- Job: heats and cools 48 sample wells quickly and evenly, between 55 and 95 °C, with stirred silicone oil inside. 1,000 a year.
- Datum: centre of its underside.
- Plate: 8 x 6 cones, pitch 4.5, 17 degrees included, 3.4 mm across at the top face, 5.2 mm long. Top face at z = 7.5.
- Below: a flat base, 50 x 50 x 1, over a Peltier module. It closes the hollow, and the joint must hold hot oil.
- Two stirrers along x, at y ±16.5, z 3.4: 4.4 mm across, 37 mm long. Each runs between a can and a plug with 5 mm spigots, 4 mm long; the plug's head is a 5.8 mm cone. The plug is at the -x end for the stirrer at y -16.5, and at the +x end for the one at y 16.5.
- A 1.4 mm sensor probe enters the +x end at y 5, z 3.4.
- A frame presses on the outer 2 mm of the top with 875 N.
- Oil pressure reaches 1.3 bar over the room.

Fast and even heating asks for little mass and good conduction. Fine silver conducts best. Hollowed out, the block weighs about 74 g: 74 x 0.235 = 17 J/K. Its 4.2 ml of oil add about 4.2 x 0.96 x 1.5 = 6 J/K, which makes 23 J/K, against 32 J/K if solid.

- **Posts:** a 3.4 mm post stands under each well and is brazed to the base. It brings heat straight up, while oil flows in the 1.1 mm between posts and evens out the rows.
- **Wells:** 5.5 mm deep, so the cones bear on their sides before the tips touch. The thinnest wall, where a post meets the roof, is about 0.37 mm.
- **Races:** a channel 6 mm wide and 6 mm high along each long side gives the stirrers room.
- **Walls:** 4 mm at the ends, for the bearings, and 1.5 mm at the sides. At the bearings' bores the clamp load puts 875 / 368 mm² = 2.4 MPa on them.

A forged blank saves silver. Hollow and posts are milled from below, the wells from above, then polished. Gilding keeps the silver from tarnishing.

The model, in CadQuery:

```python
"""Block. The fluid stands round a post under each well, and in a race for each paddle."""

from math import radians, tan
import cadquery as cq

BLOCK_L, BLOCK_W, BLOCK_H, BLOCK_R, ROOM_L, ROOM_W, ROOM_H, ROOM_R, RACE = 45.5, 42, 7.5, 1.5, 37.5, 39, 5, 2.2, 6
COLUMNS, ROWS, PITCH = 8, 6, 4.5  # an eighth of a 384-well plate, ANSI/SLAS 4 pitch
WELL_D, WELL_DEPTH, WELL_TAPER, POST_D = 3.4, 5.5, tan(radians(8.5)), 3.4
PADDLE_Y = 16.5
PADDLE_Z = 3.4
BEARING_D = 5
PLUG_HEAD = 5.8
SENSOR_Y = 5


def slab(length, width, height, r):
    return cq.Workplane("XY").box(length, width, height, centered=(True, True, False)).edges("|Z").fillet(r)


def wells():
    return cq.Workplane("XY").rarray(PITCH, PITCH, COLUMNS, ROWS)


race = slab(ROOM_L, RACE, RACE, ROOM_R)
posts = wells().circle(POST_D / 2).extrude(ROOM_H)
well = cq.Solid.makeCone(
    WELL_D / 2 - WELL_DEPTH * WELL_TAPER, WELL_D / 2, WELL_DEPTH, pnt=cq.Vector(0, 0, BLOCK_H - WELL_DEPTH)
)

block = (
    slab(BLOCK_L, BLOCK_W, BLOCK_H, BLOCK_R)
    .cut(slab(ROOM_L, ROOM_W, ROOM_H, ROOM_R))
    .cut(race.translate((0, -PADDLE_Y, 0)))
    .cut(race.translate((0, PADDLE_Y, 0)))
    .union(posts)
    .cut(wells().eachpoint(lambda loc: well.moved(loc), True))
)

block = (
    block.faces("<X")
    .workplane(origin=(-BLOCK_L / 2, -PADDLE_Y, PADDLE_Z))
    .cskHole(BEARING_D, PLUG_HEAD, 90)
    .faces(">X")
    .workplane(origin=(BLOCK_L / 2, PADDLE_Y, PADDLE_Z))
    .cskHole(BEARING_D, PLUG_HEAD, 90)
    .faces(">X")
    .workplane(origin=(BLOCK_L / 2, SENSOR_Y, PADDLE_Z))
    .hole(1.5, 2.7)
)

result = block
```
